Stacked tiers connect themselves through a plug in the floor of the upper one; this is its insulating body. Zero is the connector's middle at the joint between tiers. From below comes a nose, 28 x 100 mm with R6 at z = -1.5, tapering by 1° a side to its tip at z = 26.5. The floor's top is at z = 8.9. Two standoffs, 7.1 mm across, stand at y = ±65 and end at z = 15.7 under 12 mm washers. A foam seal, 45 x 117 mm, is squeezed between floor and body. The body must be free to shift 1 mm each way to find the nose. It holds three 6 mm pins at y = -36, -12 and 12, and a barbed four-pole signal insert for a 10 mm hole at y = 36. Neighbouring pins can differ by 472 V at 50 A. IP55, -10 to +50 °C. We need 120,000 a year.

The pins must keep their places and never work loose, so the body is moulded round them. PA6-GF30 V0 is stiff, insulates and resists flame. Plastic fills a groove in each pin, which locks it against mating and pulling.

A well 15 mm deep takes the nose with about 0.35 mm at each side and 1.2 mm above its tip. A 1 mm bevel at the mouth helps it in. The flange's 9.1 mm holes round the 7.1 mm standoffs give the 1 mm of float. The flange is 3 mm thick, so its top is level with the standoffs and the washers do not clamp it.

At 52 x 146 mm the flange covers the foam seal. On the well's ceiling, 14 mm of plastic lie between neighbouring live faces.

The fourth seat is drilled to 10 mm after moulding, because barbs need a truer hole than a drafted one. A notch in its rim sets the insert's angle.

CAD program (OpenSCAD, mm):

```openscad
// Plug body.
// z = 0 is the underside of the flange, which floats on two standoffs; the well takes the nose of the tier below.
// It is moulded round its three pins.

$fn = 96;

ROOT_R = 0.8;
DRAFT = 1;
INSIDE_R = 1.2;  // where two walls of a moulding meet
STANDOFF_D = 7.1;
CONTACT_YS = [-36, -12, 12, 36];
PIN_YS = [-36, -12, 12];
SIGNAL_Y = 36;
NOSE_W = 28;
NOSE_L = 100;
NOSE_R = 6;
BODY_WALL = 2.5;
FLANGE_W = 52;
FLANGE_L = 146;
FLANGE_HOLE_Y = 65;
PLUG_FLANGE = 3;
WELL_H = 15;
FLOAT = 1;
SEAT_D = 10;
SEAT_L = 11;
WAIST_D = 8.4;
WAIST = [2, 5];
SIGNAL_PLAY = 0.1;
KEY_W = 2.5;
KEY_H = 2;

WELL_W = NOSE_W + 0.2;
WELL_L = NOSE_L + 0.2;
BODY_TOP = WELL_H + BODY_WALL;
SEAT_TOP = WELL_H + SEAT_L;
ARC_STEPS = 12;
eps = 0.01;

// The concave fillet from a floor at z up to a drafted wall that has radius r at the floor.
function root(r, z) =
    let (centre = r - ROOT_R * tan(DRAFT) + ROOT_R / cos(DRAFT))
    [for (i = [0:ARC_STEPS])
        let (a = 270 - i * (90 - DRAFT) / ARC_STEPS)
        [centre + ROOT_R * cos(a), z + ROOT_R + ROOT_R * sin(a)]];

// A body of revolution about z, from [radius, z] corners.
module turned(profile) {
    rotate_extrude() polygon(profile);
}

// The hull of a round child at each corner of a rounded rectangle.
module corners(length, width, r) {
    hull()
        for (x = [-1, 1], y = [-1, 1])
            translate([x * (length / 2 - r), y * (width / 2 - r), 0])
                children();
}

// A rounded block that has its full size at z0 and narrows by the draft toward z1.
module block(length, width, r, z0, z1, draft = 0) {
    corners(length, width, r)
        translate([0, 0, z0])
            cylinder(h = z1 - z0, r1 = r, r2 = r - (z1 - z0) * tan(draft));
}

// The walls round the well, with the fillet at their root on the flange.
module housing() {
    r = NOSE_R + BODY_WALL;
    outline = concat(
        root(r - PLUG_FLANGE * tan(DRAFT), PLUG_FLANGE),
        [[r - BODY_TOP * tan(DRAFT), BODY_TOP]]
    );
    for (i = [0:len(outline) - 2]) {
        low = outline[i];
        high = outline[i + 1];
        corners(WELL_W + 2 * BODY_WALL, WELL_L + 2 * BODY_WALL, r)
            turned([[0, 0], [low[0], 0], low, high, [0, high[1]]]);
    }
}

// A round boss for a contact, with the fillet at its root.
module boss() {
    r = SEAT_D / 2 + BODY_WALL;
    foot = root(r - BODY_WALL * tan(DRAFT), BODY_TOP);
    turned(concat(
        [[0, WELL_H], [foot[0][0], WELL_H]],
        foot,
        [[r - SEAT_L * tan(DRAFT), SEAT_TOP], [0, SEAT_TOP]]
    ));
}

// The well, with a rounded ceiling and a lead-in at its mouth.
module well() {
    z = WELL_H - INSIDE_R;
    centre = NOSE_R - z * tan(DRAFT) - INSIDE_R / cos(DRAFT);
    corners(WELL_W, WELL_L, NOSE_R)
        turned(concat(
            [[0, 0], [NOSE_R, 0]],
            [for (i = [0:ARC_STEPS])
                let (a = DRAFT + i * (90 - DRAFT) / ARC_STEPS)
                [centre + INSIDE_R * cos(a), z + INSIDE_R * sin(a)]],
            [[0, WELL_H]]
        ));
    block(WELL_W + 2 + 2 * eps, WELL_L + 2 + 2 * eps, NOSE_R + 1 + eps, -eps, 2, 45);
}

// A contact's seat with the groove that the body's plastic fills, which locks it against mating and pulling.
module pin_seat() {
    seat = SEAT_D / 2;
    waist = WAIST_D / 2;
    translate([0, 0, SEAT_TOP])
        rotate([180, 0, 0])
            turned([
                [0, -eps], [seat + 0.5 + eps, -eps], [seat, 0.5],
                [seat, WAIST[0]], [waist, WAIST[0]], [waist, WAIST[1]], [seat, WAIST[1]],
                [seat, SEAT_L + eps], [0, SEAT_L + eps]
            ]);
}

// The notch in the rim of the signal insert's seat that lines up its poles.
module keyway() {
    width = KEY_W + 2 * SIGNAL_PLAY;
    translate([-width / 2, SIGNAL_Y - SEAT_D, SEAT_TOP - KEY_H])
        cube([width, SEAT_D, KEY_H + eps]);
}

module plug_body() {
    difference() {
        union() {
            block(FLANGE_W, FLANGE_L, 8, 0, PLUG_FLANGE, DRAFT);
            housing();
            for (y = CONTACT_YS)
                translate([0, y, 0]) boss();
        }
        well();
        for (y = PIN_YS)
            translate([0, y, 0]) pin_seat();
        translate([0, SIGNAL_Y, -eps])
            cylinder(h = SEAT_TOP + 2 * eps, d = SEAT_D);
        keyway();
        for (y = [-FLANGE_HOLE_Y, FLANGE_HOLE_Y])
            translate([0, y, -eps])
                cylinder(h = PLUG_FLANGE + 2 * eps, d = STANDOFF_D + 2 * FLOAT);
    }
}

plug_body();
```
